Design the back half of the enclosure of a wall-mounted motor starter. It carries the whole starter, at most 5 kg, in pump rooms with water jets (IP65) and knocks from ladders.

Datum: centre of the wall face; x right, y up, z off the wall, in mm.

- Wall: M6 screws at x ±52.5, y ±97.5. Each squeezes a rubber washer, 14 across and 1.5 thick, that is glued round its hole inside the box.
- Mounting plate: back face at z 7, with threaded collars standing 1.5 out of it. M6 studs hold it at x ±25, y ±102.
- Cables: M32 glands at top and bottom, axes at x 0, z 36.
- Earth: M6 stud with a 14 flange at x 60, y 68.
- Cover: its walls continue this part's at 162 × 275. Its skirt is 182 × 310 inside, tapered at the ends. M5 screws hold it at x 0, y ±147.5. A foam gasket seals on this part at z 72.8.

Keep it under 1 kg. We need 20,000 a year.

Water jets and knocks decide the form: one deep-drawn shell in 1 mm DC01 steel, powder coated, with no corner seam to weld or seal. It uses about 0.1 m² of sheet: 0.1 × 7.85 = 0.8 kg.

The 22 mm corners and the 8 mm inside radius at the floor let the sheet flow into a 69 mm deep box. Holes are pierced after drawing, which would pull them out of shape.

Four pads, 15 mm across, reach 4 mm behind the floor, so an uneven wall touches only them. Their holes open into the sealed room, so each pad is flat inside over 14.6 mm and seats the 14 mm rubber washer that keeps water out. A cross band and four dimples rise 2 mm inward and carry the plate at z 7. Its collars then clear the floor by 0.5 mm.

The flange measures 180.8 × 308.8 mm, which leaves 0.6 mm to the cover's skirt all round. One millimetre of sheet holds little more than one turn of M5 thread, so the cover screws get 7 mm holes for blind rivet nuts. The gland holes are 32.3 mm.

The model, in CadQuery:

```python
"""Base."""

import cadquery as cq

SHEET = 1
SHELL_W, SHELL_H, SHELL_R, SHELL_BOW = 162, 275, 22, 2.5
RIM_W, RIM_H, RIM_R, RIM_CORNER, EAR_W, EAR_R = 184, 312, 26, (85, 137), 88, 10
FLOOR_Z = 4
RIM_Z = 76.5
FLOOR_R = 9
NECK_R = 3
RIM_PLAY = 0.6
GASKET_GAP = 2.7
FLANGE_Z = RIM_Z - SHEET - GASKET_GAP
COVER_SCREWS = [(0, s * 147.5) for s in (1, -1)]
RIVET_NUT_HOLE = 7
BAND_Y, BAND_W, BAND_H, BAND_RAMP = 21, 21, 2, 5
WALL_PITCH, WALL_HOLE, PAD_D, PAD_FOOT = (105, 195), 7, 15, 31  # for M6 wall screws
WALL_HOLES = [(a * WALL_PITCH[0] / 2, b * WALL_PITCH[1] / 2) for a in (-1, 1) for b in (-1, 1)]
ENTRY_Z = 36
ENTRY_HOLE = 32.3
STUDS = [(a * 25, b * 102) for a in (-1, 1) for b in (-1, 1)]  # on dimples level with the band


def shell_outline(inset):
    x, y = SHELL_W / 2 - SHELL_BOW, SHELL_H / 2
    wire = (
        cq.Workplane("XY")
        .moveTo(x, -y)
        .threePointArc((SHELL_W / 2, 0), (x, y))
        .lineTo(-x, y)
        .threePointArc((-SHELL_W / 2, 0), (-x, -y))
        .close()
        .val()
    )
    face = cq.Face.makeFromWires(wire)
    outline = face.fillet2D(SHELL_R, face.Vertices()).outerWire()
    return outline.offset2D(-inset)[0] if inset else outline


def rim_outline(inset):
    x, y = RIM_CORNER
    wire = (
        cq.Workplane("XY")
        .moveTo(x, -y)
        .threePointArc((RIM_W / 2, 0), (x, y))
        .lineTo(EAR_W / 2, RIM_H / 2)
        .lineTo(-EAR_W / 2, RIM_H / 2)
        .lineTo(-x, y)
        .threePointArc((-RIM_W / 2, 0), (-x, -y))
        .lineTo(-EAR_W / 2, -RIM_H / 2)
        .lineTo(EAR_W / 2, -RIM_H / 2)
        .close()
        .val()
    )
    face = cq.Face.makeFromWires(wire)
    face = face.fillet2D(RIM_R, [v for v in face.Vertices() if abs(v.Center().y) < RIM_H / 2 - 1])
    face = face.fillet2D(EAR_R, [v for v in face.Vertices() if abs(v.Center().y) > RIM_H / 2 - 1])
    outline = face.outerWire()
    return outline.offset2D(-inset)[0] if inset else outline


def cones(r0, r1, height, z, at):
    """Upright cones that stand on z, with radius r0 at the bottom and r1 at the top."""
    cone = cq.Solid.makeCone(r0, r1, height)
    return cq.Workplane("XY", origin=(0, 0, z)).pushPoints(at).eachpoint(lambda loc: cone.moved(loc), True)


def base_form(inset):
    """All that lies before the base's outer skin (inset 0) or its inner skin (inset SHEET)."""
    floor, flange = FLOOR_Z + inset, FLANGE_Z - SHEET + inset
    shift = inset / 5  # the shift keeps the sheet even on slopes
    slab = cq.Workplane("XY", origin=(0, 0, flange)).box(
        RIM_W + 40, RIM_H + 40, FLANGE_Z + 20 - flange, centered=(True, True, False)
    )
    body = (
        cq.Workplane("XY")
        .add(shell_outline(inset))
        .toPending()
        .extrude(flange - floor)
        .translate((0, 0, floor))
        .union(slab)
        .faces("<Z")
        .edges()
        .fillet(FLOOR_R - inset)
    )
    underside = body.faces("|Z").faces(">Z[1]").val()
    body = body.newObject(underside.innerWires()[0].Edges()).fillet(NECK_R + inset)

    top, foot = BAND_W / 2 + shift, BAND_W / 2 + BAND_RAMP + shift
    band = (
        cq.Workplane("YZ", origin=(0, BAND_Y, floor))
        .polyline([(-foot, 0), (foot, 0), (top, BAND_H), (-top, BAND_H)])
        .close()
        .extrude(SHELL_W, both=True)
    )
    pads = cones(PAD_D / 2 - shift, PAD_FOOT / 2 - shift, FLOOR_Z, inset, WALL_HOLES)
    dimples = cones(PAD_D / 2 + 4 + shift, PAD_D / 2 + shift, BAND_H, floor, STUDS)
    return body.cut(band).union(pads).cut(dimples)


trim = cq.Workplane("XY").add(rim_outline(SHEET + RIM_PLAY)).toPending().extrude(RIM_Z, both=True)
wall_holes = cq.Workplane("XY").pushPoints(WALL_HOLES).circle(WALL_HOLE / 2).extrude(SHEET)
rivet_nut_holes = (
    cq.Workplane("XY", origin=(0, 0, FLANGE_Z - SHEET))
    .pushPoints(COVER_SCREWS)
    .circle(RIVET_NUT_HOLE / 2)
    .extrude(SHEET)
)
entries = cq.Workplane("XZ", origin=(0, 0, ENTRY_Z)).circle(ENTRY_HOLE / 2).extrude(RIM_H / 2, both=True)

result = (
    base_form(0)
    .cut(base_form(SHEET))
    .intersect(trim)
    .cut(wall_holes)
    .cut(rivet_nut_holes)
    .cut(entries)
)
```
